A drone's camera pivots between two upright plates. The pilot tilts it by hand, and it must then stay put in flight, without a lock. One of these parts sits at each pivot.

Measured outward from the camera's flat side, on the pivot axis:
- 0 to 0.75 mm: free gap.
- 0.75 to 2.75 mm: the upright plate, with an opening of 9 x 7 mm with 2 mm corners, centred on the axis.
- Outside that: a spring washer, 5 mm across, under the head of an M2 screw that threads into the camera.

The camera's side is 15 x 20 mm and the camera weighs about 8 g. The part must not turn in the plate and should keep vibration from the picture. Needed: 6,000 a year.

Friction, grip and damping all point to a soft material, so this is one small TPU moulding, a flange with a boss.

The flange fills the 0.75 mm gap. At 17 x 16 mm it covers the camera's full depth and most of its height, which keeps the camera off the hard plate. The friction that holds the angle acts mainly behind the boss, where the screw presses; the rest of the flange adds little to it.

The boss is 9 x 7 mm with 2 mm corners, the shape of the plate's opening. Being oblong, it cannot turn, so the movement happens between flange and camera, and under the head of the screw, which turns with the camera.

The boss is 2.3 mm high in a plate 2 mm thick. It therefore stands 0.3 mm proud, and the 5 mm washer, smaller than the opening, presses on the soft boss alone. The screw's force passes through the boss to the flange and the camera. A 2.2 mm hole clears the M2 screw. Whether the grip holds the angle through a hard flight is to be tested.

CAD program (OpenSCAD, mm):

```openscad
// Camera mount. The flange lies between camera and side plate; the boss keys into the plate and takes the screw's squeeze.
// The camera's side is z = 0, and outward is -z.

$fn = 96;

PLATE_T = 2;
M2_HOLE = 2.2;
SIDE_X = 11.75;
MOUNT_FLANGE = [17, 16];
MOUNT_BOSS = [9, 7];
MOUNT_BOSS_H = 2.3;
CAMERA_W = 20;
MOUNT_T = SIDE_X - PLATE_T / 2 - CAMERA_W / 2;
EPS = 0.01;

module rounded_rect(size, r) {
    offset(r = r)
        offset(delta = -r)
            square(size, center = true);
}

module boss() {
    translate([0, 0, -MOUNT_T - MOUNT_BOSS_H])
        linear_extrude(MOUNT_BOSS_H + EPS)
            rounded_rect(MOUNT_BOSS, 2);
}

module mount() {
    difference() {
        union() {
            translate([0, 0, -MOUNT_T])
                linear_extrude(MOUNT_T)
                    rounded_rect(MOUNT_FLANGE, 3);
            boss();
        }
        translate([0, 0, -MOUNT_T - MOUNT_BOSS_H - EPS])
            cylinder(d = M2_HOLE, h = MOUNT_T + MOUNT_BOSS_H + 2 * EPS);
    }
}

mount();
```
